Two small lithium cells at the back of the robot's base keep its position memory alive. Each must be changeable while the other stays put, so each needs its own holder. A cell is 14.5 mm thick, 50 mm long and weighs 19 g, in an insulating sleeve. It lies in a well 5 mm deep, on foam 3 mm thick that should be squeezed to 2. Measured from the cell's middle line, there is an M3 thread in the flat face beside the well, 15 mm away, and a wall 30 mm away on the same side. The other cell's middle line is 18 mm off on the opposite side. The only loads are the foam's push and the base's vibration. Sleeves must not get cut. 800 a year.

The foam supplies the spring, so the holder can be a stiff strap set to a fixed height. With the foam at 2 mm the cell's top stands 2 - 5 + 14.5 = 11.5 mm above the face, and that is where the underside of the strap lies.

It is a Z of 1 mm DC01, 16 mm wide, laser-cut, bent twice and zinc-plated. One M3 screw through a 3.4 mm hole holds the foot. The upright passes the cell with 0.1 mm to spare and keeps it from rolling out. The top runs 6 mm past the cell's middle, enough to press squarely on it, and ends short of the gap to the other cell.

With one screw out the strap lifts away and the neighbour is not touched. The bent straps are tumbled, so no burr can cut the sleeve.

CAD program (CadQuery, mm):

```python
"""Cell strap."""

import cadquery as cq

CELL = dict(d=14.5)
STRAP = dict(wide=16, thick=1, screw=15, foot=19.5, past=6)  # from the middle of its cell
CELL_PAD = dict(gap=2, well=5)  # each cell has its own strap, which presses it onto foam in a milled well
CLEAR = {2.5: 2.9, 3: 3.4, 4: 4.5, 5: 5.5, 6: 6.6}


def bent_strip(thick, wide):
    """A strip in the YZ plane, bent with an inner radius of one thickness."""
    near = CELL["d"] / 2 + 0.1
    far = near + thick
    under = CELL_PAD["gap"] - CELL_PAD["well"] + CELL["d"]
    top = under + thick
    inner, outer = thick, 2 * thick
    return (
        cq.Workplane("YZ")
        .moveTo(STRAP["foot"], 0)
        .lineTo(near + outer, 0)
        .tangentArcPoint((-outer, outer))
        .lineTo(near, under - inner)
        .tangentArcPoint((-inner, inner))
        .lineTo(-STRAP["past"], under)
        .lineTo(-STRAP["past"], top)
        .lineTo(far - outer, top)
        .tangentArcPoint((outer, -outer))
        .lineTo(far, thick + inner)
        .tangentArcPoint((inner, -inner))
        .lineTo(STRAP["foot"], thick)
        .close()
        .extrude(wide / 2, both=True)
    )


screw_hole = (
    cq.Workplane("XY", origin=(0, STRAP["screw"], -STRAP["thick"]))
    .circle(CLEAR[3] / 2)
    .extrude(3 * STRAP["thick"])
)

result = bent_strip(STRAP["thick"], STRAP["wide"]).cut(screw_hole)
```
